- Deck of a tug's rear body. It carries two batteries and passes the rear castors' load into the frame.
- Datum: floor below the drive axle, centre line; x rearward, z up.
- Underside at z = 125, on a keel of 4 mm plate, 110 wide, from x = 70 to 346.
- Bulkhead's rear face at x = 70.
- Side walls, 3 mm thick, have outside corners at (70, ±157), (302, ±202), (389, ±202) and (426, ±155), with 3 mm inside bend radii.
- Batteries: 10.5 kg each, 197 long and 131 wide, centred at x = 177, one on each side of the centre line.
- Castors at x = 355, y = ±143: four M8 each, 61.5 along and 51.5 across. They are 100 high, and a 25 mm steel spacer fills the gap between each and the deck. About 340 N each when someone leans on the handle.
- A cross wall and the column's socket are welded on top, from x = 283 to 346.
- A cradle of 3 mm plate round each battery's ends and outer side is welded on top too, from x = 74 to 280 and out to y = ±136.
- 500 a year.

This plate ties bulkhead, keel, walls and column socket together, so it is flat, weldable S235. At 4 mm it matches the keel below it. It is laser-cut and powder coated with the frame.

The outline follows the insides of the walls. Its corners have a radius of 4 mm, to clear the walls' 3 mm bends, and the front edge is straight against the bulkhead.

Each battery stands on the solid strip between the centre line and y = 66, most of which lies over the keel, and on plate at both its ends. Outside that strip a window from x = 95 to 248 takes out about 0.3 kg a side. Its slanting outer edge runs out under the cradle's side, whose outer face has no plate below it from x = 215 to 246. The cradle's weld stops there, and holds on the plate ahead of the gap and behind it.

The castors get eight 9 mm holes. Their screws come up from below, and the nuts sit on the deck, where a spanner reaches them from above.

The model, in CadQuery:

```python
"""Floor."""

import cadquery as cq

SIDES = (-1, 1)  # left, right
FLOOR_T = 4
SHEET = 3
CLEAR = {3: 3.4, 4: 4.5, 5: 5.5, 6: 6.6, 8: 9, 10: 11}  # clearance holes
WALL = [(70, 157), (302, 202), (389, 202), (426, 155)]  # outside of a side wall in plan
FLOOR_Z = 125
DECK_Z = FLOOR_Z + FLOOR_T
REAR_CASTOR = dict(d=75, w=25, h=100, plate=(77, 67), holes=(61.5, 51.5), hole=8.2, trail=30, hub=32, axle=8, t=2.5, race=50, race_h=9)
CASTOR_X = 355
CASTOR_Y = 143


def grid(dx, dy):
    return [(i * dx / 2, j * dy / 2) for i in SIDES for j in SIDES]


def wall_y(x):
    """The slanted side wall's line, carried on forward."""
    return WALL[0][1] + (x - WALL[0][0]) * (WALL[1][1] - WALL[0][1]) / (WALL[1][0] - WALL[0][0])


CASTOR_NUTS = [(CASTOR_X + x, s * CASTOR_Y + y) for s in SIDES for x, y in grid(*REAR_CASTOR["holes"])]


def symmetric(half):
    """Corners on both sides of the x axis."""
    return [*half, *[(x, -y) for x, y in reversed(half)]]


plane = cq.Workplane("XY", origin=(0, 0, FLOOR_Z))

floor = (
    plane.polyline(symmetric([(0, wall_y(0)), *WALL[1:]]))
    .close()
    .offset2D(-SHEET)
    .extrude(FLOOR_T)
    .edges("|Z")
    .fillet(SHEET + 1)
)
floor = floor.cut(plane.moveTo(-1, -300).lineTo(WALL[0][0], -300).lineTo(WALL[0][0], 300).lineTo(-1, 300).close().extrude(FLOOR_T))

for s in SIDES:
    window = (
        plane.polyline([(95, s * 66), (248, s * 66), (248, s * 142), (95, s * 114)])
        .close()
        .extrude(FLOOR_T)
        .edges("|Z")
        .fillet(10)
    )
    floor = floor.cut(window)

floor = (
    floor.copyWorkplane(cq.Workplane("XY", origin=(0, 0, DECK_Z)))
    .pushPoints(CASTOR_NUTS)
    .hole(CLEAR[8])
)

result = floor
```
